Between a tilting bracket and a stack of camera boards, two screw patterns have to be joined. From the common centre, the bracket side has four M3 standoffs at 7 mm radius, on the x and y axes, whose 6 mm studs come up through the part to nuts. The board side has four standoffs on a 29 mm square, with studs of only 4.6 mm that go down to nuts 2.4 mm high. The boards above are 36 mm square or larger. At full tilt a deck's round rim, of 60 mm radius, passes 2 mm from the underside near the middle of one edge, 14.5 to 16.4 mm out from the common centre, and curves away to the sides, so only those outer nuts may stand below it there. A 50 N push comes down through the four outer standoffs. The camera works indoors, its head should be light, and the yearly number is 2,000.

The short studs decide the thickness: 4.6 mm less a 2.4 mm nut leaves 2.2 mm, so I take 2 mm sheet. Acrylic is enough, weighs about 3 g and comes off the laser black and finished, with no coating step.

The push bends the plate most across its middle, with 25 x 14.5 - 12.5 x 7 = 275 N mm. Two inner holes leave 29.2 mm of width there, so the stress is 275 / (29.2 x 2² / 6) = 14 MPa. Acrylic stands several times that, which leaves room for the stress raised at the holes.

A 36 mm square matches the smallest board above. It leaves 1.8 mm of material outside the outer holes. All eight holes are 3.4 mm, so the two patterns go together without forcing, and the corners have 2.5 mm radii.

CAD program (CadQuery, mm):

```python
"""Adapter plate."""

import cadquery as cq

M3_CLEAR = 3.4
HUB_R = 7
STACK_PITCH = 29
ADAPTER_W, ADAPTER_T, ADAPTER_CORNER = 36, 2, 2.5


result = (
    cq.Workplane("XY")
    .box(ADAPTER_W, ADAPTER_W, ADAPTER_T, centered=(True, True, False))
    .edges("|Z")
    .fillet(ADAPTER_CORNER)
    .cut(
        cq.Workplane("XY")
        .rarray(STACK_PITCH, STACK_PITCH, 2, 2)
        .circle(M3_CLEAR / 2)
        .extrude(ADAPTER_T)
    )
    .cut(
        cq.Workplane("XY")
        .polarArray(HUB_R, 0, 360, 4)
        .circle(M3_CLEAR / 2)
        .extrude(ADAPTER_T)
    )
)
```
